- Holds a small motor level in the plastic base of a window cleaning robot.
- Datum: the motor's axis and front face.
- Motor: 28 mm across, 78 g, with a boss 8 mm across and 1.2 mm high and two M2.5 threads 16 mm apart on the level line. Its tail rests in a saddle that doesn't hold it endways.
- Base: a level seat 9.5 mm under the axis. A 2.4 mm pin stands there 6.5 mm ahead of the face, between two holes for 2.9 mm tapping screws, 15 mm apart.
- Room: 1.6 mm ahead of the face from 5.5 mm above the axis upward; 2.4 mm at the axis, where a coupling 9 mm across turns; at the seat, 12 mm ahead and 23.8 mm wide.
- Fitted from above.
- 66 mN m of torque, and 22 N along the axis when a safety rope stops a fall.
- Needed: 120,000 a year.

The motor's threads face forward and the base's screws point down, so the natural shape is an angle. In 1.2 mm galvanised strip it fits the 1.6 mm in front of the motor, and a progressive die makes it complete: holes, outline and one bend.

The worst load is the rope's jerk. 22 N acting 8.9 mm above the foot's mid-plane bends the foot with 196 N mm. Between its holes 14.1 mm of width is left, so that is 196 / 3.4 = 58 MPa, well below this steel's yield. The torque adds only 66 / 15 = 4.4 N at each foot screw.

Position comes from two close holes: 8.1 mm round the motor's boss and 2.5 mm round the base's pin. The screw holes are loose, 2.7 and 3.2 mm, so they cannot fight the locating ones. The bend has a 1.2 mm inner radius, equal to the thickness.

The part in build123d (millimetres):

```python
"""Motor plate. An angle: the motor is screwed to its face, and its foot, on +Y, to the base."""

from build123d import *

CLEAR_D = 3.2
MOTOR_BOSS_D = 8.0
MOTOR_HOLES = 16.0
PLATE_W, PLATE_TOP, PLATE_T, PLATE_CORNER_R, M25_CLEAR_D = 23.0, 8.0, 1.2, 1.0, 2.7
FOOT_DROP, FOOT_L, FOOT_HOLE_X, FOOT_HOLES, FOOT_PIN_D = 9.5, 10.4, 6.5, 15.0, 2.4  # the plate's foot: under the axis, and from the motor's face


def section(points, blends=()):
    """A closed outline with some corners blended: blends lists (corner, radius)."""
    with BuildSketch() as outline:
        with BuildLine():
            Polyline(*points, close=True)
        make_face()
        for corner, radius in blends:
            fillet(outline.vertices().sort_by_distance((*corner, 0))[0], radius)
    return outline.sketch


inner = FOOT_DROP - PLATE_T
side = section([(-PLATE_TOP, 0), (FOOT_DROP, 0), (FOOT_DROP, FOOT_L), (inner, FOOT_L), (inner, PLATE_T), (-PLATE_TOP, PLATE_T)], [((FOOT_DROP, 0), 2 * PLATE_T), ((inner, PLATE_T), PLATE_T)])
with BuildPart() as plate:
    extrude(Plane.YZ * side, PLATE_W / 2, both=True)
    fillet(plate.edges().filter_by(Axis.Z).group_by(Axis.Y)[0] + plate.edges().filter_by(Axis.Y).group_by(Axis.Z)[-1], PLATE_CORNER_R)
    with BuildSketch():
        Circle(MOTOR_BOSS_D / 2 + 0.05)
        with GridLocations(MOTOR_HOLES, 0, 2, 1):
            Circle(M25_CLEAR_D / 2)
    extrude(amount=PLATE_T, mode=Mode.SUBTRACT)
    with BuildSketch(Plane.XZ.offset(-FOOT_DROP)), Locations((0, FOOT_HOLE_X)):
        Circle(FOOT_PIN_D / 2 + 0.05)
        with GridLocations(FOOT_HOLES, 0, 2, 1):
            Circle(CLEAR_D / 2)
    extrude(amount=PLATE_T, mode=Mode.SUBTRACT)

result = plate.part
```
